Design the ring round a side propeller of an underwater vehicle. Positions run aft from the ring's front edge.
- Propeller: 116 mm across, centred at 41 mm, mostly driving ahead, sometimes astern.
- Four struts, 6 mm wide and 90 degrees apart, hold the ring from inside; one points straight away from the hull. Their tips lie on a 117.9 mm circle from 7 to 16 mm, each with an M3 thread at 11.5 mm, 8.8 mm deep. The ring is screwed to them before the motor goes onto the vehicle.
- The hull's skin is 70 mm from the propeller's axis at the nearest point.
- On the side away from the hull, a metal spike is held by two M3 screws at 60 and 70 mm, which come in from outside.
- Crews lift the tail by these rings, with 125 N on each.
- It is flooded, so pressure is equal all round; seawater and sun.
- 60 a year.

Thrust near the blade tips depends on a small, even gap. A bore of 118 mm leaves 1 mm all round, and turning makes it round. ABS tube is light in water, doesn't corrode and is tough enough for knocks; 125 N over four screws is little. Sun makes bare ABS brittle, so the ring is painted. Fingers round its edge can reach the blades, about 35 mm in, so the vehicle must be switched off at its key switch before anyone lifts it by the rings. Crews on deck need to see that where they grip, so the ring carries the words SWITCH OFF BEFORE LIFTING, in white letters 6 mm high under clear lacquer. They stand on top and underneath, because the same ring is turned over for the other side of the vehicle.

The ring is 92 mm long. Its front edge is a full round, 8 mm thick, so water enters without breaking away. That makes it 134 mm across and leaves 3 mm to the hull. The 8 mm carries back past the struts and their countersunk M3 screws, then tapers to a 6 mm wall.

That wall is tapped for the spike's two screws. The last 8 mm thins to 2.5 mm, mainly from inside, for a clean wake. The trailing end is turned first.

The part in CadQuery (millimetres):

```python
"""Duct. z runs aft, with the ring's front edge at z = 176; x points away from the hull."""

import cadquery as cq

CLEAR = {3: 3.4}
SUNK_HEAD = {3: 6.72}  # ISO 10642: head

CAN_END = 186
FLANGE_T = 3
DUCT_Z = (176, 268)
DUCT_BORE_R = 59
DUCT_R = 65  # painted here, on top and underneath (y and -y): SWITCH OFF BEFORE LIFTING
DUCT_LIP = 4
DUCT_TAPER, DUCT_EXIT = (194, 218), (8, 61.5, 64)  # from the lip's width to the duct's; length, inside and outside radius of its trailing edge
STRUT_TIP = (183, CAN_END + 2 * FLANGE_T)
DUCT_SCREWS = (0, 90, 180, 270)
SPIKE_SCREWS = (236, 246)


def sunk_screw(r, z, size, depth):
    """A countersunk clearance hole, going inward along x from radius r."""
    hole_r, sink, lead = CLEAR[size] / 2, SUNK_HEAD[size] / 2, 0.2
    return (
        cq.Workplane("XZ", origin=(r, 0, z))
        .polyline([(lead, 0), (lead, sink + lead), (hole_r - sink, hole_r), (-depth, hole_r), (-depth, 0)])
        .close()
        .revolve(360, (0, 0, 0), (1, 0, 0))
    )


def make_duct():
    (front, rear), (flare, inner, outer), lip_r = DUCT_Z, DUCT_EXIT, DUCT_BORE_R + 2 * DUCT_LIP
    duct = (
        cq.Workplane("XZ")
        .moveTo(DUCT_BORE_R, front + DUCT_LIP)
        .threePointArc((DUCT_BORE_R + DUCT_LIP, front), (lip_r, front + DUCT_LIP))
        .lineTo(lip_r, DUCT_TAPER[0])
        .lineTo(DUCT_R, DUCT_TAPER[1])
        .lineTo(DUCT_R, rear - flare)
        .lineTo(outer, rear)
        .lineTo(inner, rear)
        .lineTo(DUCT_BORE_R, rear - flare)
        .close()
        .revolve(360, (0, 0, 0), (0, 1, 0))
    )

    screw = sunk_screw(lip_r, sum(STRUT_TIP) / 2, 3, 2 * DUCT_LIP + 1)
    for angle in DUCT_SCREWS:
        duct = duct.cut(screw.rotate((0, 0, 0), (0, 0, 1), angle))

    # threads are plain, at their major diameter
    spike_holes = (
        cq.Workplane("YZ")
        .pushPoints([(0, z) for z in SPIKE_SCREWS])
        .circle(3 / 2)
        .extrude(DUCT_R + 1)
    )
    return duct.cut(spike_holes)


result = make_duct()
```
